A cylindrical battery pod lies on the bottom plate of an underwater vehicle. Two supports, 110 mm apart, hold it there.

- Pod: 82 mm outside diameter, 2.5 kg, axis level and 45 mm above the plate. All sizes below are from this axis.
- From below: two M5 x 20 screws at 38 mm to each side, through a 12 mm plate.
- From above: a steel strap, 16 mm wide and 1.5 mm thick, goes over the pod. Its feet hang 22.5 mm below the axis and have M4 x 12 screws at 50 mm to each side. Tightening must draw the strap onto the pod.
- Fresh and sea water, and knocks when the vehicle is set down.
- 100 a year.

Both screw pairs need threads that survive refitting in a wet place, so the saddle is aluminium, milled from plate, tapped and anodised. The screws are stainless steel and go in with barrier paste at every refit; without it, sea water corrodes the aluminium threads and the screws seize.

It is a block 120 mm wide, 22 mm high and 12 mm thick, with a 41 mm radius cut for the pod. That leaves 4 mm of metal under the tube. The top lies 23 mm below the axis, half a millimetre under the strap's feet, so the M4 screws pull the band tight before the feet touch.

The cradle's edge is 34 mm from the middle at the top, so both screws stand in full-height metal outside it. The M5 holes come from below and the M4 holes from above, with 7.5 mm between them. Each thread is about 11 mm deep, more than the 8 mm and 10 mm that the screws reach. Everything but the holes is one profile, cut in one set-up.

The model, in OpenSCAD:

```openscad
// Pod saddle.

$fn = 96;

TAP_DRILL = [[3, 2.5], [4, 3.3], [5, 4.2], [8, 6.8], [10, 8.5]];
PLATE_T = 12;
FLOOR_Z = 4;
FLOOR_TOP = FLOOR_Z + PLATE_T;
STRAP_SCREW = 9;
STRAP_TAP = 11;
STRAP_DRILL = 13.5;
POD_Z = 61;
POD_D = 82;
SADDLE_W = 120;
SADDLE_H = 22;
SADDLE_X = 38;
CLAMP_TAP = 11.3;
CLAMP_DRILL = 13;

// A tapped blind hole below z = 0: the thread at its major diameter, the tap drill and its point.
module tapped(d, thread, drilled) {
    r = lookup(d, TAP_DRILL) / 2;
    rotate_extrude()
        polygon([
            [0, 1], [d / 2, 1], [d / 2, -thread],
            [r, -thread], [r, -drilled], [0, -drilled - 0.6 * r]
        ]);
}

module saddle() {
    difference() {
        linear_extrude(PLATE_T, center = true)
            difference() {
                translate([-SADDLE_W / 2, FLOOR_TOP - POD_Z])
                    square([SADDLE_W, SADDLE_H]);
                circle(d = POD_D, $fn = 360);
            }
        for (s = [-1, 1]) {
            translate([s * SADDLE_X, FLOOR_TOP - POD_Z, 0])
                rotate([90, 0, 0])
                    tapped(5, CLAMP_TAP, CLAMP_DRILL);
            translate([s * (POD_D / 2 + STRAP_SCREW), FLOOR_TOP + SADDLE_H - POD_Z, 0])
                rotate([-90, 0, 0])
                    tapped(4, STRAP_TAP, STRAP_DRILL);
        }
    }
}

saddle();
```
